A worm reducer's hollow shaft, 42 mm in bore with a 12 mm keyway, drives this shaft at 7.4 rpm with 698 N m, at most 1,085, and it turns a 76-tooth gear of module 5 and 20 degrees at 235 mm centres. Measured rearward from the reducer's mounting face, the hollow shaft runs from −151.5 to 3.5 mm, the gear from 20 to 65 mm, and a 40 × 80 × 18 ball bearing from 73 to 91 mm, which also has to fix the shaft endways; the housing round the teeth is 114 mm in bore. The need is 25 a year.

Module and centres leave 18 teeth, just enough to avoid undercut. The tooth force is 698/0.045 = 15.5 kN, which bends the teeth with about 220 MPa, and 345 at the most. That calls for 42CrMo4 with hardened teeth, cut in one with the shaft. They are 51 mm long, 3 mm beyond the gear at each end, so the gear always bears on its full face.

The shank reaches 122 mm into the reducer. Under the 5 mm deep keyseat 37 mm remains, with 70 MPa in torsion. The 110 mm key spreads its force along most of the shank.

The 56 mm neck stays 1 mm off the hollow shaft's end. The ball bearing alone then fixes the shaft endways, between a 49 mm shoulder and a circlip groove. Shank and journal are ground between centres, so they run true to each other.

The model, in FreeCAD:

```python
"""Pinion shaft. The reducer's hollow shaft carries its shank, and the ball bearing its other end. z runs rearward, with the reducer's mounting face at z = 180"""

import FreeCAD as App
import Part
from FreeCAD import Vector
from math import acos, atan, cos, degrees, dist, hypot, pi, radians, sin, tan

HOUSING_Y = (-16, 170)
REAR_COVER_T = 10
MODULE = 5
PINION_TEETH = 18
BACKLASH = 0.15
PINION_Y, PINION_W, PINION_NECK, PINION_SHAFT, PINION_TAIL_Y = 197, 51, 56, 42, 58
PINION_KEY, PINION_KEY_Y = (12, 8, 110, 5), 120  # DIN 6885
OUTBOARD, OUTBOARD_Y, OUTBOARD_SHOULDERS, PINION_END = (40, 80, 18), 253, (49, 70), 277  # ISO 15, 6208
SHAFT_CLIP = (37.5, 1.85, 1.75, 4.4)
CLIP_Y = OUTBOARD_Y + OUTBOARD[2]
PLATE_Y = HOUSING_Y[1] + REAR_COVER_T
SLEEVE_OUT = 3.5


def polar(r, angle):
    return r * cos(radians(angle)), r * sin(radians(angle))


def chamfered(corners):
    """The outline through corners (r, z); a third number chamfers that corner."""
    points = []
    for before, corner, after in zip([corners[-1], *corners], corners, [*corners[1:], corners[0]]):
        if len(corner) == 2:
            points.append(corner)
            continue
        for other in (before, after):
            share = corner[2] / dist(corner[:2], other[:2])
            points.append((corner[0] + (other[0] - corner[0]) * share, corner[1] + (other[1] - corner[1]) * share))
    return points


def revolved(corners):
    points = [Vector(r, 0, z) for r, z in chamfered(corners)]
    half_section = Part.Face(Part.makePolygon([*points, points[0]]))
    return half_section.revolve(Vector(0, 0, 0), Vector(0, 0, 1), 360)


def ring_groove(inside, outside, start, width):
    return revolved([(inside / 2, start), (outside / 2, start), (outside / 2, start + width), (inside / 2, start + width)])


def involute(r, module, teeth, pressure, backlash):
    """Half the angle that a tooth takes at radius r."""
    pitch_r, angle = module * teeth / 2, radians(pressure)
    here = acos(min(1, pitch_r * cos(angle) / r))
    return degrees((pi * module / 2 - backlash) / (2 * pitch_r) + tan(angle) - angle - tan(here) + here)


def tip_r(teeth):
    return MODULE * (teeth / 2 + 1)


def root_fillet(teeth):
    """What the hob's rounded corner leaves of a gap on +x, from the root up to the involute."""
    pitch_r, corner, slope = MODULE * teeth / 2, 0.2 * MODULE, tan(radians(20))
    depth = 1.25 * MODULE - corner
    aside = (pi * MODULE / 2 + BACKLASH) / 2 - depth * slope - corner / cos(radians(20))
    points = []
    for roll in [depth / slope * (k / 6) ** 1.5 for k in range(7)]:
        grown = 1 + corner / hypot(roll, depth)
        along, out = roll * grown, pitch_r - depth * grown
        points.append(polar(hypot(along, out), degrees((aside - roll) / pitch_r + atan(along / out))))
    return points


def spline(points):
    curve = Part.BSplineCurve()
    curve.interpolate(points)
    return curve.toShape()


def spur_gaps(teeth, z):
    """The gaps of a spur gear that has a tooth on +x."""
    foot, half = root_fillet(teeth), 180 / teeth
    root, start = hypot(*foot[0]), hypot(*foot[-1])
    radii = [start + (tip_r(teeth) + 1 - start) * (k / 6) ** 1.5 for k in range(1, 7)]
    flank = [foot[-1], *[polar(r, half - involute(r, MODULE, teeth, 20, BACKLASH)) for r in radii]]
    left_foot, left_flank = [[Vector(x, y, z) for x, y in side] for side in (foot, flank)]
    right_foot, right_flank = [[Vector(x, -y, z) for x, y in side] for side in (foot, flank)]
    gap = Part.Face(Part.Wire([
        spline(left_foot),
        spline(left_flank),
        Part.LineSegment(left_flank[-1], right_flank[-1]).toShape(),
        spline(right_flank),
        spline(right_foot),
        Part.Arc(right_foot[0], Vector(root, 0, z), left_foot[0]).toShape(),
    ]))
    return Part.makeCompound([gap.rotated(Vector(0, 0, 0), Vector(0, 0, 1), half + k * 360 / teeth) for k in range(teeth)])


def keyseat(key, shaft_d, z):
    """The floor of a seat for a round-ended key in a shaft along z."""
    x, r, end = shaft_d / 2 - key[3], key[0] / 2, key[2] / 2
    low, high = z - end + r, z + end - r
    return Part.Face(Part.Wire([
        Part.LineSegment(Vector(x, r, low), Vector(x, r, high)).toShape(),
        Part.Arc(Vector(x, r, high), Vector(x, 0, z + end), Vector(x, -r, high)).toShape(),
        Part.LineSegment(Vector(x, -r, high), Vector(x, -r, low)).toShape(),
        Part.Arc(Vector(x, -r, low), Vector(x, 0, z - end), Vector(x, r, low)).toShape(),
    ]))


PINION_FIT, OUTBOARD_FIT, PINION_NECK_Y = PINION_SHAFT - 0.02, OUTBOARD[0] + 0.015, PLATE_Y + SLEEVE_OUT + 1  # g6 and k6


def pinion_section():
    shaft, journal, tip, shoulder = PINION_FIT / 2, OUTBOARD_FIT / 2, tip_r(PINION_TEETH), OUTBOARD_SHOULDERS[0] / 2
    return [
        (0, PINION_TAIL_Y), (shaft, PINION_TAIL_Y, 1), (shaft, PINION_NECK_Y, 1), (PINION_NECK / 2, PINION_NECK_Y, 0.5), (PINION_NECK / 2, PINION_Y, 1),
        (tip, PINION_Y, 1), (tip, PINION_Y + PINION_W, 1), (shoulder, PINION_Y + PINION_W, 1), (shoulder, OUTBOARD_Y), (journal, OUTBOARD_Y), (journal, PINION_END, 1), (0, PINION_END),
    ]


pinion = revolved(pinion_section())
pinion = pinion.cut(ring_groove(SHAFT_CLIP[0], PINION_NECK, CLIP_Y, SHAFT_CLIP[1]))
pinion = pinion.cut(spur_gaps(PINION_TEETH, PINION_Y).extrude(Vector(0, 0, PINION_W)))
pinion = pinion.cut(keyseat(PINION_KEY, PINION_SHAFT, PINION_KEY_Y).extrude(Vector(PINION_KEY[1], 0, 0)))

result = pinion
Part.show(result)
```
